The remote of a gutter robot is a loop handle, and its two AAA cells lie in the grip behind an opening on the underside, 59 mm long and 24 wide. We need a lid for it, 40,000 a year, that opens without tools. Zero is the opening's front edge, with heights above the first pair of resting lips. Those lips are at the sides, 10 mm back; a second pair is 40 mm back at height 2.9. At each end a ledge flush with the opening has its top edge at height 4.5 in front and 10.3 at the rear.

The cell holder's mouth faces the lid at height 5.4, 29 mm back, and rises 6° toward the rear. The grip's underside climbs about 5 mm from front to rear and some 1.5 mm toward the sides. Fingers wrap round it, and it gets rained on.

A hand closes round this lid, so its outside simply continues the grip's curved surface. The skin is 2 mm thick with a small gap all round, in ASA, which keeps its looks in the sun.

It holds by a hook at each end. Each is a leg 8.2 mm wide and about 1 thick, with a barb that stands 0.45 mm over the ledge. The barbs have a ramp on both sides, so the lid snaps in and also pulls out again. A round notch in one long edge takes a fingernail.

Four small pads meet the resting lips and stop the lid from being squeezed inward, which would otherwise press its ribs on the cells. Two cross ribs rise to about 0.2 mm from the holder's mouth and keep the cells in their bays if the remote is dropped.

CAD program (CadQuery, mm):

```python
"""Cell cover. The brief's zero lies at y = 146, z = 103.3; x = 0 is the lid's middle, y runs to the rear and z up."""

import math
import cadquery as cq

DRAFT = 0.6
FOOT_Z = 50
HANDLE_CREASE, HANDLE_HALF, HANDLE_WALL = 15.3, 19.5, 2
HANDLE_SEAM = [(37.3, FOOT_Z, 0), (39.2, 77.5, 70), (59, 103.9, 14), (145, 124.5, 660), (232, 128.5, 20), (231.5, 88, 200), (225.5, FOOT_Z, 0)]
HANDLE_EDGE = [(41.3, FOOT_Z + 0.2, 0), (43, 77, 62), (60.8, 102.6, 12), (145, 123, 640), (228.5, 126.8, 18), (228, 88, 190), (222, FOOT_Z + 0.2, 0)]
HANDLE_FLANK = [(58, FOOT_Z + 0.3, 0), (59.5, 75, 45), (71, 92.7, 6), (145, 111.5, 600), (222.5, 116, 9), (222, 88, 150), (216.5, FOOT_Z + 0.3, 0)]
WINDOW_SEAM = [(79, 58.5, 7), (79.5, 74, 20), (85, 86, 7), (145, 99.5, 500), (212, 103.5, 9), (205.5, 58.5, 8)]
WINDOW_FLANK = [(69.5, 53, 4), (70.5, 75, 30), (78, 89.5, 5), (145, 107, 550), (217.5, 111.5, 7), (211.5, 53, 4)]
WINDOW_ROUND = [(0, 0), (0.4, 0.1), (0.72, 0.34), (0.9, 0.63), (1, 1)]  # share of the half width, share of the way from seam to flank
COVER_Y, COVER_HALF, COVER_LEDGES = (146, 205), 12, (107.8, 113.6)
COVER_BARB, COVER_SEATS = 0.45, [(156, 103.3), (186, 106.2)]  # y and z of the lips that the shut cover rests against
HOLDER_AT, HOLDER_TILT = (175, 120.8), 6


def inset_corners(corners, inset):
    """Corners (u, v, radius) of an outline, moved inward."""
    points = [cq.Vector(u, v, 0) for u, v, _ in corners]
    hand = math.copysign(1, sum(a.cross(b).z for a, b in zip(points, points[1:] + points[:1])))
    moved = []
    for k, (_, _, radius) in enumerate(corners):
        before = (points[k] - points[k - 1]).normalized()
        after = (points[(k + 1) % len(points)] - points[k]).normalized()
        point = points[k] + cq.Vector(0, 0, hand).cross(before + after) * (inset / (1 + before.dot(after)))
        turn = math.copysign(1, hand * before.cross(after).z)
        moved.append((point.x, point.y, radius and max(radius - inset * turn, 0.2)))
    return moved


def outline(x, corners):
    """A closed wire of lines and arcs through corners (y, z, radius), square to the x axis."""
    points = [cq.Vector(u, v, 0) for u, v, _ in corners]
    sketch = cq.Workplane("YZ", origin=(x, 0, 0))
    for k, (_, _, radius) in enumerate(corners):
        back = (points[k - 1] - points[k]).normalized()
        on = (points[(k + 1) % len(points)] - points[k]).normalized()
        angle = math.acos(back.dot(on)) / 2
        start = points[k] + back * (radius / math.tan(angle))
        sketch = sketch.lineTo(start.x, start.y) if k else sketch.moveTo(start.x, start.y)
        if radius:
            middle = points[k] + (back + on).normalized() * (radius / math.sin(angle) - radius)
            end = points[k] + on * (radius / math.tan(angle))
            sketch = sketch.threePointArc((middle.x, middle.y), (end.x, end.y))
    return sketch.close().val()


def span(middle, size):
    return middle - size / 2, middle + size / 2


def both(half):
    return -half, half


def blend(first, second, share):
    return [tuple(a + (b - a) * share for a, b in zip(p, q)) for p, q in zip(first, second)]


def block(x, y, z):
    """A box between the given x, y and z, drafted along z from its first value to its second."""
    width, depth, height = abs(x[1] - x[0]), abs(y[1] - y[0]), z[1] - z[0]
    taper = abs(height) * math.tan(math.radians(DRAFT))
    return (
        cq.Workplane("XY", origin=(sum(x) / 2, sum(y) / 2, z[0]))
        .rect(width, depth)
        .workplane(offset=height)
        .rect(width - 2 * taper, depth - 2 * taper)
        .loft(ruled=True)
    )


def skin(levels, ruled=True):
    """A loft along the x axis through levels (place, corners)."""
    return cq.Workplane(obj=cq.Solid.makeLoft([outline(x, corners) for x, corners in levels], ruled))


def handle_body(inset=0):
    """One side of the loop as a solid: the outside, or what lies so far within it."""
    crease, half = HANDLE_CREASE - 0.8 * inset, HANDLE_HALF - inset
    flank = inset_corners(blend(HANDLE_EDGE, HANDLE_FLANK, 1 - 0.03 * inset), 0.3 * inset)
    crown = skin(
        [(crease * at, inset_corners(blend(HANDLE_SEAM, HANDLE_EDGE, share), inset)) for at, share in ((0, 0), (0.5, 0.31), (1, 1))],
        ruled=False,
    )
    cheek = skin([
        (crease, inset_corners(HANDLE_EDGE, inset)),
        (half, [(y, max(z, FOOT_Z + 0.3 + inset), r) for y, z, r in flank]),
    ])
    window = skin(
        [
            ((half + 0.1) * at - 0.05, inset_corners(blend(WINDOW_SEAM, WINDOW_FLANK, share), -inset * (1 - 0.7 * share)))
            for at, share in WINDOW_ROUND
        ],
        ruled=False,
    )
    return crown.union(cheek).cut(window)


cover_outline = block(both(COVER_HALF - 0.1), (COVER_Y[0] + 0.05, COVER_Y[1] - 0.05), (COVER_LEDGES[1] + 3, 96))
wall = cover_outline.intersect(handle_body()).cut(handle_body(HANDLE_WALL))
cover = wall.mirror("YZ", union=True)

hooks = list(zip(COVER_Y, (1, -1), COVER_LEDGES))
for end, way, top in hooks:
    leg = block(both(4.1), (end - way, end + way * 1.2), (top - 9.2 + 0.3 * way, top + 2.4))
    cover = cover.union(leg.intersect(cover_outline))

for end, way, top in hooks:  # barbs, with a ramp each way
    barb = (
        cq.Workplane("YZ", origin=(-3.9, 0, 0))
        .polyline([
            (end + way * 0.6, top - 0.42),
            (end - way * COVER_BARB, top + 0.37),
            (end - way * COVER_BARB, top + 0.8),
            (end + way * 0.3, top + 2.3),
            (end + way * 0.6, top + 2.3),
        ])
        .close()
        .extrude(7.8)
    )
    cover = cover.union(barb)

for y, z in COVER_SEATS:
    for side in (-1, 1):
        cover = cover.union(block((side * (COVER_HALF - 1.8), side * (COVER_HALF - 0.3)), span(y, 4), (z - 1.9, z - 0.03)))

nail = cq.Solid.makeCone(
    4.5, 4.5 + 18 * math.tan(math.radians(DRAFT)), 18,
    cq.Vector(-COVER_HALF - 2, COVER_Y[1] - 10, 96), cq.Vector(0, 0, 1),
)
cover = cover.cut(cq.Workplane(obj=nail))  # for a fingernail

for y, floor in ((HOLDER_AT[0] - 7, 101.5), (HOLDER_AT[0] + 9, 102.6)):  # two ribs keep the cells in
    rib_top = HOLDER_AT[1] - 12.3 + (y - HOLDER_AT[0]) * math.tan(math.radians(HOLDER_TILT))
    cover = cover.union(block(both(8), span(y, 1.3), (floor, rib_top)))

result = cover
```
